In a bowed lyre one end of the bridge stands on the back of the box, through a sound hole, so that the back sounds too. This piece is that support. Datum: x along the bridge from its end, y across it from mid-thickness toward the head, z up from the soundboard's top, in mm.

- Back: flat at z −43. Friction about 0.4.
- Sound hole: 30 diameter, centred at x 4.3, y 1.4. Nothing may touch its edge.
- Bridge: 7 thick, underside at z 0. Its tail side has a pocket 4 deep, 18.1 wide and 17.1 high from the corner at x 0, z 0, with an inner corner of radius 4.6. An arch of radius 12 about x 24, z 0 cuts into the pocket.
- Load: up to 35 N down, steady.
- Length is finally fitted by hand.
- 40 a year.

The load runs straight down, so this is a post of maple with the grain lengthwise. Below the bridge it is 12 × 7 mm. Its farthest corner lies 9.1 mm from the centre of the hole, which leaves nearly 6 mm free.

At the top a tongue 4 mm thick fills the pocket, 17 mm high. It widens from 12 to 18 mm as it follows the arch, which gives the glue more area. Behind the tongue a 3 mm shoulder meets the bridge's underside. That shoulder sets the length, 43 mm down to the back. A foot that ends exactly there leaves nothing to dress, and in a box that comes out deeper the post hangs short. So it is routed 1 mm over length, to z −44, and the spare is taken off by hand until the foot just stands on the back.

Compression is only 35 / 84 = 0.4 MPa; a sideways push matters more. The foot slips at about 35 × 0.4 = 14 N. With a 43 mm lever, that puts 14 × 43 / 32 = 19 MPa in the root of the tongue, well within maple's strength.

It is routed flat from a planed strip in one set-up.

The part in FreeCAD (millimetres):

```python
"""Bridge leg. The soundpost, which stands on the back. The grain runs down it."""

import math

import FreeCAD as App
import Part
from FreeCAD import Vector

FLOOR = -43
SPARE = 1  # over length at the foot, to be taken off by hand
BRIDGE_THICK = 7
LEG_WIDTH, ARCH_WIDTH = 12, 24
LAP_WIDTH, LAP_HEIGHT, LAP_DEPTH, LAP_R = 18, 17, 4, 4.5  # the long leg is let into the face toward the tail


def leg_outline():
    """The leg's face, as (along, height): the post, and the lap above it, cut by the first arch."""
    arch_r = ARCH_WIDTH / 2
    arch_x = LEG_WIDTH + arch_r
    angle = math.acos((arch_x - LAP_WIDTH) / arch_r)  # from the arch's foot to the side of the lap

    def point(along, height):
        return Vector(along, -BRIDGE_THICK / 2, height)

    foot = point(LEG_WIDTH, 0)
    arch_mid = point(arch_x - arch_r * math.cos(angle / 2), arch_r * math.sin(angle / 2))
    arch_end = point(LAP_WIDTH, arch_r * math.sin(angle))
    round_start = point(LAP_WIDTH, LAP_HEIGHT - LAP_R)
    round_mid = point(
        LAP_WIDTH - LAP_R + LAP_R * math.sqrt(0.5),
        LAP_HEIGHT - LAP_R + LAP_R * math.sqrt(0.5),
    )
    round_end = point(LAP_WIDTH - LAP_R, LAP_HEIGHT)
    top = point(0, LAP_HEIGHT)
    bottom = point(0, FLOOR - SPARE)
    bottom_end = point(LEG_WIDTH, FLOOR - SPARE)

    return Part.Face(Part.Wire([
        Part.makeLine(bottom, bottom_end),
        Part.makeLine(bottom_end, foot),
        Part.Arc(foot, arch_mid, arch_end).toShape(),
        Part.makeLine(arch_end, round_start),
        Part.Arc(round_start, round_mid, round_end).toShape(),
        Part.makeLine(round_end, top),
        Part.makeLine(top, bottom),
    ]))


leg = leg_outline().extrude(Vector(0, BRIDGE_THICK, 0))
leg = leg.cut(
    Part.makeBox(LAP_WIDTH, BRIDGE_THICK, LAP_HEIGHT, Vector(0, LAP_DEPTH - BRIDGE_THICK / 2, 0))
)

result = leg
Part.show(result)
```
